The round guard over our sprayer's air inlet keeps twigs and sleeves away; a finer grille behind it stops fingers. Twenty equal spokes run from its rim to its centre, and this is one of them. Shorter ones fill in near the rim.

Take the guard's axis and the rim's outer face as datum. The rim is 2 mm sheet with a 3.2 mm hole for each spoke, 241 mm from the axis. A flat ring, 7 mm wide at 150 mm radius, and a central disc of 45 mm radius both rest on the spokes, 53.5 mm above the rim. The disc's flat edge begins 39 mm from the axis, and inside that it is domed.

Somebody may push on the disc with 50 N. Rain, mist and daily hosing; it should stay bright. That makes 600 a year.

Wire of 3 mm fits the rim's holes with 0.2 mm to spare. Shared by twenty spokes, a 50 N push is 2.5 N each. Rim and disc hold both ends in line, so the moment is 2.5 × 200 / 2 = 250 N mm. On a section modulus of 2.65 mm³ that is 94 MPa, safe for stainless 304, which also stays bright without a coating.

The wire has two bends, both of 25 mm radius and in one plane, so a simple bender makes it in one clamping. The foot stands upright and stays straight where it enters the rim, so it drops into its hole and can be welded there. From about 8 mm up it curves inward, and from 164 mm radius it runs flat with its axis at 52 mm. Its upper side is then at 53.5 mm, where ring and disc lie on it and are resistance-welded. It ends at 32 mm radius, under the dome, so the cut end is covered.

The part in OpenSCAD (millimetres):

```openscad
// Long guard wire.

$fn = 96;

GUARD_RIM_T = 2;
WIRE = 3;
WIRE_BEND = 25;
GUARD_H = 52;
GUARD_KNEE = 26;
WIRE_FOOT = 241;
WIRE_FLAT = 168;
WIRE_ENDS = [32, 142];
BEND_STEPS = 48;

// A guard wire as [radius, height] from the rim inward.
function wire_corners(end) = [
    [WIRE_FOOT, 0.2 - GUARD_RIM_T],
    [WIRE_FOOT, GUARD_KNEE],
    [WIRE_FLAT, GUARD_H],
    [end, GUARD_H]
];

// A rounded corner as [radius, height, tilt], turning from tilt a0 to a1.
function bend(corner, a0, a1) =
    let (
        t = WIRE_BEND * tan((a1 - a0) / 2),
        centre = corner - t * [-sin(a0), cos(a0)] - WIRE_BEND * [cos(a0), sin(a0)]
    )
    [for (i = [0 : BEND_STEPS])
        let (a = a0 + (a1 - a0) * i / BEND_STEPS)
        [centre[0] + WIRE_BEND * cos(a), centre[1] + WIRE_BEND * sin(a), a]];

// Round wire through stations of [radius, height, tilt].
module sweep_wire(path, d) {
    n = $fn;
    last = len(path) - 1;
    points = [
        for (p = path, j = [0 : n - 1])
            let (b = 360 * j / n, u = d / 2 * cos(b))
            [p[0] + u * cos(p[2]), d / 2 * sin(b), p[1] + u * sin(p[2])]
    ];
    sides = [
        for (i = [0 : last - 1], j = [0 : n - 1])
            let (k = (j + 1) % n)
            [i * n + j, (i + 1) * n + j, (i + 1) * n + k, i * n + k]
    ];
    foot_cap = [for (j = [0 : n - 1]) j];
    end_cap = [for (j = [n - 1 : -1 : 0]) last * n + j];
    polyhedron(points = points, faces = concat([foot_cap], sides, [end_cap]), convexity = 4);
}

module guard_wire(end) {
    c = wire_corners(end);
    tilt = atan2(c[1][0] - c[2][0], c[2][1] - c[1][1]);
    sweep_wire(
        concat(
            [[c[0][0], c[0][1], 0]],
            bend(c[1], 0, tilt),
            bend(c[2], tilt, 90),
            [[c[3][0], c[3][1], 90]]
        ),
        WIRE
    );
}

guard_wire(WIRE_ENDS[0]);
```
